The check valves in our acid pump lie on their sides, so gravity cannot close them. Please design the spring that does.

It works in a 28 mm bore. One end stands on a flat wall, around a port mouth of 18 mm. The other end pushes on the shoulders of a poppet's four guide fins, which are about 27 mm across. From there the fins run on through the spring, at up to 20.4 mm across. Wall and shoulders are 33.5 mm apart with the valve shut and 28.5 mm apart with it fully open.

Aim for about 0.8 N with the valve shut on its 16 mm port. The pumped liquid flows through the spring: HF, HCl, H2SO4, H2O2 or NH4OH at 5 to 100 °C, so no metal or rubber. Each valve opens 60 times a minute, day and night, for a year. We need 4,000 springs a year.

No metal may touch the liquid, so the coil itself is PTFE. It is turned as a sleeve, 27 mm outside and 21 mm inside, and a helical slot is then cut through the wall. The sleeve has 0.5 mm of room in the bore and at least 0.3 mm over the fins.

- **Coil:** three turns of a 4.5 mm slot, at a lead of 9.5 mm, leave two free turns of coil between the end rings, with a section of 3 × 5 mm.
- **Preload:** the free length is 37 mm, so the shut valve compresses it by 3.5 mm. At an estimated 0.22 N/mm that gives 0.8 N, and the valve opens at 0.8 / 201 mm² = 0.004 MPa.
- **Full lift:** 8.5 mm over two free turns closes the slot's middle turn by 4.25 mm. That leaves only 0.25 mm, so the coils just clear by this sum. The gap is to be checked on the first springs, pressed to 28.5 mm.
- **Ends:** the slot stops 2 mm short of each end, which leaves a whole ring to stand on the four fins.

A year is 60 × 525,600 = 31.5 million openings. Rate, creep and fatigue are to be tested.

The model, in build123d:

```python
"""Valve spring. A helix cut in a PTFE sleeve, at its free length."""

from build123d import *

CASE_ROOM = 57
FIN_L = 23.5
SPRING_D, SPRING_BORE, SPRING_LEAD, SPRING_SLOT, SPRING_TURNS, SPRING_SET = 27, 21, 9.5, 4.5, 3, 3.5  # set: 0.8 N of preload
SPRING_L = CASE_ROOM - FIN_L + SPRING_SET  # free length
CUT = Mode.SUBTRACT
UP = (Align.CENTER, Align.CENTER, Align.MIN)


def rod(d, z0, z1, at=((0, 0),), mode=Mode.ADD, on=Plane.XY):
    """A round boss, or a hole, from z0 to z1 at each place on a plane."""
    with Locations(on), Locations(*[(x, y, min(z0, z1)) for x, y in at]):
        Cylinder(d / 2, abs(z1 - z0), align=UP, mode=mode)


def bore(d, z0, z1, at=((0, 0),), on=Plane.XY):
    rod(d, z0, z1, at, CUT, on)


def tube(inside, outside, length):
    with BuildPart() as piece:
        rod(outside, 0, length)
        bore(inside, 0, length)
    return piece.part


mean, start = (SPRING_D + SPRING_BORE) / 4, (SPRING_L - SPRING_TURNS * SPRING_LEAD) / 2
with BuildPart() as turn:
    with BuildLine():
        Helix(SPRING_LEAD, SPRING_LEAD, mean)
    with BuildSketch(Plane.XZ), Locations((mean, 0)):
        Rectangle(SPRING_D - SPRING_BORE, SPRING_SLOT)
    sweep(is_frenet=True)
with BuildPart() as spring:
    add(tube(SPRING_BORE, SPRING_D, SPRING_L))
    for k in range(SPRING_TURNS):
        add(Pos(Z=start + k * SPRING_LEAD) * turn.part, mode=CUT)

result = spring.part
```
